- Holds a linear actuator and a camera on the barrel of a fire nozzle. 60 a year.
- Datum: barrel axis, with x to the actuator's side and y up.
- Barrel: 96 mm across, smooth, with 40 mm of free length. It must not be drilled.
- Actuator: parallel to the barrel at (74, 10), with a 20 mm threaded neck, 21 mm long, and a 6 mm panel nut. Its front face is 32 × 34 mm. It pushes and pulls with 500 N.
- Camera: hangs below on a block 30 mm wide, whose front face lies against this part from y = -81 to -56. It has two M5 holes at (±8, -65).
- The part must come off, and turn on the barrel to set the camera upright.
- Water spray and heat.

The barrel holds pressure and can't be drilled, so the bracket is a slit collar. An M5 screw across the 4 mm slit closes a 96.2 mm bore. With 4 kN in the screw and a friction of 0.15, the grip is about 2π × 0.15 × 4 = 3.8 kN, well above the actuator's 500 N. Slackened, the collar turns for setting the camera.

All features but the clamp screw's hole lie in one plane, so it is laser-cut from 12 mm 6061-T6 plate, then drilled and tapped. The ear is a 20 mm radius round a 20.5 mm hole and backs all but the corners of the actuator's face. Where it leaves the bore, 500 N × 27 mm on a section 40 × 12 mm gives 14 MPa.

The 12 mm thickness leaves 9 mm of the actuator's neck for its nut. A 30 mm wide foot reaches down to the camera's block, with two 5.5 mm holes. Fillets of 4.5 mm ease the corners where ear, foot and lugs meet the ring.

The part in CadQuery (millimetres):

```python
"""Actuator bracket."""

import math
import cadquery as cq

BOTH = (1, -1)
CLEAR = {3: 3.4, 4: 4.5, 5: 5.5, 6: 6.6, 8: 9, 10: 11, 12: 12.5, 16: 16.5}  # clearance holes
SHEET = 2
NOZZLE_D = 96
CLAMP_D = 110
CLAMP_THICK = 12
ACTUATOR_AT = (74, 10)
CAMERA_Y = -114
CAMERA_SIZE = 56
BLOCK_SIZE = (30, 25, 30)
BLOCK_Y = CAMERA_Y + CAMERA_SIZE / 2 + SHEET + 3


def polar(radius, angle, centre=(0, 0)):
    return centre[0] + radius * math.cos(math.radians(angle)), centre[1] + radius * math.sin(math.radians(angle))


def band(a, ra, b, rb):
    """The outline of a band drawn round two discs."""
    along = math.degrees(math.atan2(b[1] - a[1], b[0] - a[0]))
    spread = math.degrees(math.acos((ra - rb) / math.dist(a, b)))
    return (
        cq.Workplane("XY")
        .moveTo(*polar(ra, along + spread, a))
        .threePointArc(polar(ra, along + 180, a), polar(ra, along - spread, a))
        .lineTo(*polar(rb, along - spread, b))
        .threePointArc(polar(rb, along, b), polar(rb, along + spread, b))
        .close()
    )


def rounded_plate(centre, width, height, radius):
    return (
        cq.Workplane("XY")
        .center(*centre)
        .rect(width, height)
        .extrude(CLAMP_THICK)
        .edges("|Z")
        .fillet(radius)
    )


def slit_collar(ear, hole):
    """A slit collar for the barrel, with an ear for the actuator."""
    collar = (
        cq.Workplane("XY")
        .circle(CLAMP_D / 2)
        .extrude(CLAMP_THICK)
        .union(band(polar(26, 8), 26, ACTUATOR_AT, ear).extrude(CLAMP_THICK))
        .union(rounded_plate((-CLAMP_D / 2 - 2, 0), 24, 30, 2))
        .union(rounded_plate((0, BLOCK_Y + 20), BLOCK_SIZE[0], 36, 4))
    )
    collar = (
        collar.edges("|Z")
        .filter(lambda e: abs(math.hypot(e.Center().x, e.Center().y) - CLAMP_D / 2) < 0.01 and abs(e.Center().y) > 1)
        .fillet(4.5)
    )
    bore = cq.Workplane("XY").circle((NOZZLE_D + 0.2) / 2).extrude(CLAMP_THICK)
    slit = cq.Workplane("XY").center(-CLAMP_D / 2, 0).rect(CLAMP_D, 4).extrude(CLAMP_THICK)
    clamp_screw = cq.Workplane("XZ", origin=(-CLAMP_D / 2 - 8, -15, CLAMP_THICK / 2))
    return (
        collar.cut(bore)
        .cut(slit)
        .cut(clamp_screw.circle(CLEAR[5] / 2).extrude(-14))
        .cut(clamp_screw.circle(5 / 2).extrude(-31))
        .faces(">Z")
        .workplane(origin=(0, 0, 0))
        .pushPoints([ACTUATOR_AT])
        .hole(hole)
    )


BLOCK_SCREWS = [(s * 8, BLOCK_Y + 16) for s in BOTH]

result = (
    slit_collar(20, 20.5)
    .faces(">Z")
    .workplane(origin=(0, 0, 0))
    .pushPoints(BLOCK_SCREWS)
    .hole(CLEAR[5])
)
```
